A toy gripper turns on upright pins, 4 mm across, that stand in pairs 19 mm apart. One pair carries the jaws and another rides on the slider that works them. This part ties a pair together: one sits above and one below the moving pieces on each pair, so every arm takes four and a year takes 80,000. The jaws' eyes have a radius of 7 mm. On the level of the upper part, curved links sweep past the jaw pins, and their edges come within 8.0 mm of each pin's centre. Pins are fixed in the part and see up to about 30 N sideways if the gripper is forced.

A pin held only at its foot would lean when the jaws squeeze. Joining each pair at a second level turns two loose posts into a small frame.

One shape serves all four places, which spares the child from sorting near-identical pieces. It is an oval of 3 mm plywood, 32.5 x 13.5 mm, with a pin hole at the centre of each round end. The oval works either way up and either way round, so it can't be fitted wrongly.

The width comes from the links that sweep past. With a 6.75 mm end radius, 1.3 mm remains to a link at its closest. It also covers nearly all of the jaw's 7 mm eye, so the jaw can't tilt much. Around each hole stands 4.7 mm of wood.

The holes are 4.1 mm, a glued fit, with a 0.3 mm lead-in on one face to help the pins in. Routing gives the outline and both holes in one set-up.

CAD program (FreeCAD, mm):

```python
"""Pin holder. Caps a pair of pins."""

import FreeCAD as App
import Part
from FreeCAD import Vector

PLY = 3
LEAD = 0.3  # lead-in on dowels and at the mouths of their holes
DOWEL = 4
GLUED = 0.1
PIN_Y = 9.5
OVAL_W = 13.5


def panel(sketch, holes=(), thickness=PLY):
    """A routed piece: its sketch, extruded; then its holes, as (diameter, places), with their lead-in."""
    piece = sketch.extrude(Vector(0, 0, thickness))
    for d, places in holes:
        for x, y in places:
            piece = piece.cut(Part.makeCylinder(d / 2, thickness, Vector(x, y, 0)))
            piece = piece.cut(Part.makeCone(d / 2, d / 2 + LEAD, LEAD, Vector(x, y, thickness - LEAD)))
    return piece


r = OVAL_W / 2
sketch = Part.Face(Part.Wire([
    Part.LineSegment(Vector(r, -PIN_Y, 0), Vector(r, PIN_Y, 0)).toShape(),
    Part.Arc(Vector(r, PIN_Y, 0), Vector(0, PIN_Y + r, 0), Vector(-r, PIN_Y, 0)).toShape(),
    Part.LineSegment(Vector(-r, PIN_Y, 0), Vector(-r, -PIN_Y, 0)).toShape(),
    Part.Arc(Vector(-r, -PIN_Y, 0), Vector(0, -PIN_Y - r, 0), Vector(r, -PIN_Y, 0)).toShape(),
]))

result = panel(sketch, [(DOWEL + GLUED, [(0, PIN_Y), (0, -PIN_Y)])])
Part.show(result)
```
